Please design the stop that holds a fold-down driver's platform level. The platform turns between two upright side plates of 8 mm mild steel, with one stop on each.

From the pivot's axis, with the platform down:
- The side plate has a 12.4 mm hole, 52 mm ahead and 30 mm above.
- The platform's flange comes up from below and must stop with its top edge 20 mm above the axis.
- The flange is 4 mm thick and starts 3 mm inside the plate's inner face.
- Another part swings past 15 mm inside that face.

The driver weighs 900 N and may stand on the tread's outer edge, 383 mm behind the pivot, at one end. One stop then takes 900 × 383/52 = 6.6 kN. It gets wet. We build 300 machines a year, so 600 stops.

The hole lies 10 mm above the flange's resting place, so a round head of 20 mm diameter stops it at the right height, whichever way the pin is turned. I turn it from S235 bar, which welds to the plate. The head is 10 mm long: it covers the whole flange, which lies 3 to 7 mm from the plate, and ends 5 mm short of the part that swings past.

A 12 mm spigot, 6 mm long, locates the pin in its hole and leaves a 2 mm recess at the back for weld. The 6.6 kN act 5 mm from the plate, which makes 33 N m. That is 42 MPa in the head, and 195 MPa if the spigot had to carry it alone, still under the 225 at which S235 yields in 20 mm bar. Small chamfers ease both ends.

The model, in build123d:

```python
"""Step pin, the platform's stop. z is its axis and points outward; the origin is the hole's centre in the side plate's inner face."""

from build123d import *

SIDE_T = 8
STOP_D = 20
STEP_PIN_L = 10  # the head's length; another part swings past 5 beyond its end


def outline(points, plane=Plane.XY):
    """A face through corners (u, v) or (u, v, radius)."""
    with BuildSketch(plane) as sketch:
        Polygon(*[p[:2] for p in points], align=None)
        for u, v, radius in (p for p in points if len(p) > 2):
            fillet(sketch.vertices().sort_by_distance((u, v))[0], radius)
    return sketch.sketch


def stop_profile(length, spigot):
    return [(STOP_D / 2 - 1, -length), (STOP_D / 2, 1 - length), (STOP_D / 2, 0), (6, 0), (6, spigot - 0.5), (5.5, spigot)]


STEP_PIN = stop_profile(STEP_PIN_L, SIDE_T - 2)
points = [(0, STEP_PIN[0][1]), *STEP_PIN, (0, STEP_PIN[-1][1])]

with BuildPart() as part:
    revolve(outline(points, Plane.XZ), Axis.Z)

result = part.part
```
